A glazed door of under 20 kg turns on two vertical steel pins hidden in its hinge stile, a steel tube of 50 x 25 x 1.5. This part fills the open end of the tube at top and bottom and is the bearing for the pin, without grease. The pin is 14 mm in diameter, stands on the tube's axis and is 17 mm long; at the top it may enter by only 10. The lower end also carries the door on a flat steel plate. Pulling the open door against its post with 200 N puts 1,900 N sideways on each pin. At the upper end, two 3.9 mm tapping screws come through the stile's 50 mm face, 20 and 69 mm from the tube's end. One design should serve both ends; 320 are needed a year.

Acetal runs dry on steel and is stiff enough for this load. At the top, with 10 mm of pin inside and 1.5 mm lost to its chamfer and the bore's lead-in, 1,900 / (14 x 8.5) = 16 MPa. The bore is 14.3, with a small lead-in, and 18 deep, so the pin never bottoms.

The plug measures 46.6 x 21.6, which leaves 0.2 mm a side in the tube, and is 76 long to reach both screws. They enter 3.1 mm pilot holes; the first passes 2 mm beyond the end of the bore. A 1.5 mm flange of the tube's outer size covers the cut end and is the thrust face on which the door stands. A 36 mm square window passes through the plug between the screws.

The part is milled from bar, as 320 a year don't pay for a mould. The screws lie on the middle line, so the same block fits top and bottom.

The model, in build123d:

```python
"""Pivot block."""

from build123d import *

LEAD = 0.5  # lead-in chamfer of seats and spigots
DOOR_TUBE = (50, 25)
DOOR_WALL = 1.5
DOOR_R = 3
STILE, DOOR_T = DOOR_TUBE
PIN_D, PIN_L = 14, 17  # 200 N at the handle of an open door puts 1,900 N on each pin
BLOCK_L, BLOCK_FLANGE, BLOCK_WINDOW, BLOCK_SCREWS = 76, 1.5, 36, (20, 69)
BLOCK_PLUG = [v - 2 * DOOR_WALL - 0.4 for v in DOOR_TUBE]
DOWN = (Align.CENTER, Align.CENTER, Align.MAX)
CUT = Mode.SUBTRACT


def facing(normal, points):
    """Places on a face with that outward normal."""
    return Locations(*[Plane(p, z_dir=normal).location for p in points])


def drill(d, depth, lead=0):
    Cylinder(d / 2, depth, align=DOWN, mode=CUT)
    if lead:
        Cone(d / 2, d / 2 + lead, lead, align=DOWN, mode=CUT)


def rounded(plane, size, r, at=((0, 0),)):
    with BuildSketch(plane) as outline:
        with Locations(*at):
            RectangleRounded(*size[:2], r)
    return outline.sketch


with BuildPart() as p:
    extrude(rounded(Plane.XY, BLOCK_PLUG, 2.5), BLOCK_L)
    chamfer(p.faces().sort_by(Axis.Z)[-1].edges(), 1)
    extrude(rounded(Plane.XY, DOOR_TUBE, DOOR_R), -BLOCK_FLANGE)
    extrude(rounded(Plane.XZ, (BLOCK_WINDOW, BLOCK_WINDOW), 5, [(0, sum(BLOCK_SCREWS) / 2)]), DOOR_T, both=True, mode=CUT)
    with facing((0, 0, -1), [(0, 0, -BLOCK_FLANGE)]):
        drill(PIN_D + 0.3, PIN_L + 1, LEAD)
    with facing((0, -1, 0), [(0, -DOOR_T / 2, z) for z in BLOCK_SCREWS]):
        drill(3.1, DOOR_T)

result = p.part
```
